A drone's avionics stand in an opening on top of its body and need a removable cover that satellite and radio signals can pass. It lives outdoors in full sun; 150 a year.

Heights are from the cover's lower rim, positions from the aircraft's axis. The rim presses on a soft gasket on the deck. The body is 210 mm across its flats and runs out into four arms on the diagonals, 29 mm wide, with 100 mm root radii. Fixing blocks fill the cover's corners at (±90, ±90).

Underneath, the flight controller reaches 23 mm high in the middle. A satellite receiver, 34 mm across, stands at (44, 44) and reaches 42 mm. The cover also carries an M12 push button that needs 23 mm of depth from under its head, and an M6 lamp, both to be seen from above. Propeller tips pass 166 mm from the axis, 18 mm up.

Signals rule out metal, and the sun points to ASA. I vacuum form the sheet in a hollow tool, so the outside takes the tool's surface. The drawn wall is 1.2 mm.

The height follows from the middle: 23 mm of flight controller, 23 mm of button, and 12 mm between them for leads make 58 mm. The crown is flat out to a 24 mm radius. Button and lamp sit on it in 12.2 and 6.2 mm holes, 12 mm either side of the centre, so their heads and nuts bear flat.

The rim follows the body's outline, 0.5 mm inside it, and runs a little way onto each arm to make room for the corner blocks. It ends 157.5 mm from the axis, inside the propellers' circle. Its 2 mm lip stands about 3 mm out from the walls and presses on the gasket. Upward, the corners melt into the round crown, and the walls lean in from the rim, so the piece leaves the tool.

The lip can't be formed at 1 mm. It lies outside the tool's mouth and keeps nearly the sheet's thickness, and the cover has about 1.5 times the area of its mouth, so a 1.2 mm wall takes at least 1.8 mm of sheet: 2 mm from stock. So the lip is 2 mm thick, and the 1 mm more lies on its upper side, where it squeezes the gasket no harder.

The part in FreeCAD (millimetres):

```python
"""Dome."""

import math
import FreeCAD as App
import Part
from FreeCAD import Vector

MOTOR_R = 395
BODY_HALF, ARM_HALF, ROOT_R = 105, 14.5, 100
DOME_R, DOME_H = 101.5, 58
DOME_POLES = ((DOME_R, 20, 0), (100.5, 10, 24), (100, 1, 56), (66, 1, 56), (24, 0, DOME_H))
DOME_ANGLES = [corner + a for corner in (45, 135, 225, 315) for a in (-45, -34, -24, -16, -10, -5.5, -2.5, 0, 2.5, 5.5, 10, 16, 24, 34)]
DOME_REACH, DOME_CORNER, DOME_INSET = 158, 11, 0.5
DOME_WALL, DOME_BEAD = 1.2, 2  # the drawn wall, and the lip, which keeps the sheet's thickness
BUTTON_Y, LAMP_Y = -12, 12
BUTTON_HOLE, LAMP_HOLE = 12.2, 6.2


def sin(degrees):
    return math.sin(math.radians(degrees))


def cos(degrees):
    return math.cos(math.radians(degrees))


def arc(centre, start, end):
    """The shorter arc round centre from start to end."""
    middle = (start + end - centre * 2).normalize() * (start - centre).Length
    return Part.Arc(start, centre + middle, end).toShape()


def dome_outline(inset):
    """The drone's body seen from above, inset from its outline, with the arms cut off at DOME_REACH."""
    side = BODY_HALF - inset
    # centres of the arm's root fillet and of the rounded corner at its cut end
    root = Vector(BODY_HALF - ARM_HALF / cos(45) - ROOT_R * math.tan(math.radians(22.5)), BODY_HALF + ROOT_R, 0)
    reach, gap = DOME_REACH - DOME_CORNER, ROOT_R + DOME_CORNER
    angle = math.atan2(root.y, root.x) - math.acos((reach**2 + root.Length**2 - gap**2) / (2 * reach * root.Length))
    corner = Vector(math.cos(angle), math.sin(angle), 0) * reach

    p1 = Vector(root.x, side, 0)
    p2 = corner + (root - corner) * ((DOME_CORNER - inset) / gap)
    p3 = corner * ((DOME_REACH - inset) / reach)
    # the arm's other flank, mirrored about its centre line
    root_m, corner_m, q1, q2, q3 = [Vector(p.y, p.x, 0) for p in (root, corner, p1, p2, p3)]
    quarter = [
        arc(root_m, q1, q2),
        arc(corner_m, q2, q3),
        arc(Vector(0, 0, 0), q3, p3),
        arc(corner, p3, p2),
        arc(root, p2, p1),
        Part.LineSegment(p1, Vector(-root.x, side, 0)).toShape(),
    ]
    return Part.Wire([e.rotated(Vector(0, 0, 0), Vector(0, 0, 1), 90 * k) for k in range(4) for e in quarter])


def dome_rings():
    """Points round the dome at 17 heights, from its four-cornered rim to a round crown."""
    rim, profile = dome_outline(BODY_HALF - DOME_R), Part.BezierCurve()
    profile.setPoles([Vector(*p) for p in DOME_POLES])
    corners = []
    for a in DOME_ANGLES:
        ray = Part.LineSegment(Vector(0, 0, 0), Vector(cos(a), sin(a), 0) * MOTOR_R).toShape()
        corners.append(rim.distToShape(ray)[1][0][0].Length - DOME_R)
    return [[Vector(cos(a), sin(a), 0) * (radius + corner * share / 20) + Vector(0, 0, max(z, 0.3)) for a, corner in zip(DOME_ANGLES, corners)]
            for radius, share, z in profile.toShape().discretize(17)]


def dome_section(ring):
    curve = Part.BSplineCurve()
    curve.interpolate(Points=ring, PeriodicFlag=True, Parameters=[float(a) for a in (*DOME_ANGLES, 360)])
    return Part.Wire([curve.toShape()])


def loft(sections):
    return Part.makeLoft(sections, True, False, False, 8)


rim, *rings = dome_rings()
dome_body = loft([dome_section(ring) for ring in (rim, *rings)])
skin = [f for f in dome_body.Faces if isinstance(f.Surface, Part.BSplineSurface)][0]


def dome_lining(ring, wall, drop=None):
    """The level section that lies one wall inside the dome's skin, drop below a ring."""
    surface = skin.Surface
    normals, outward = [skin.normalAt(*surface.parameter(p)) for p in ring], [Vector(cos(a), sin(a), 0) for a in DOME_ANGLES]
    drop = drop or wall * normals[0].z
    return dome_section([p - out * ((wall - drop * n.z) / n.dot(out)) - Vector(0, 0, drop) for p, n, out in zip(ring, normals, outward)])


dome_room = loft([dome_lining(rim, DOME_WALL, 0.4), *(dome_lining(ring, DOME_WALL) for ring in rings)])

bead = Part.Face(dome_outline(DOME_INSET)).extrude(Vector(0, 0, DOME_BEAD))
dome_skin = dome_body.fuse(bead).removeSplitter()

mouth = [dome_lining(rim, wall, drop) for wall, drop in ((0.45, 0.5), (DOME_WALL + 0.3, -1.6))]
dome = dome_skin.cut(dome_room)
dome = dome.cut(Part.makeLoft(mouth, True, True))  # where the sheet turns out into the rim
for y, d in ((BUTTON_Y, BUTTON_HOLE), (LAMP_Y, LAMP_HOLE)):
    dome = dome.cut(Part.makeCylinder(d / 2, 4, Vector(0, y, DOME_H - 3)))

result = dome
Part.show(result)
```
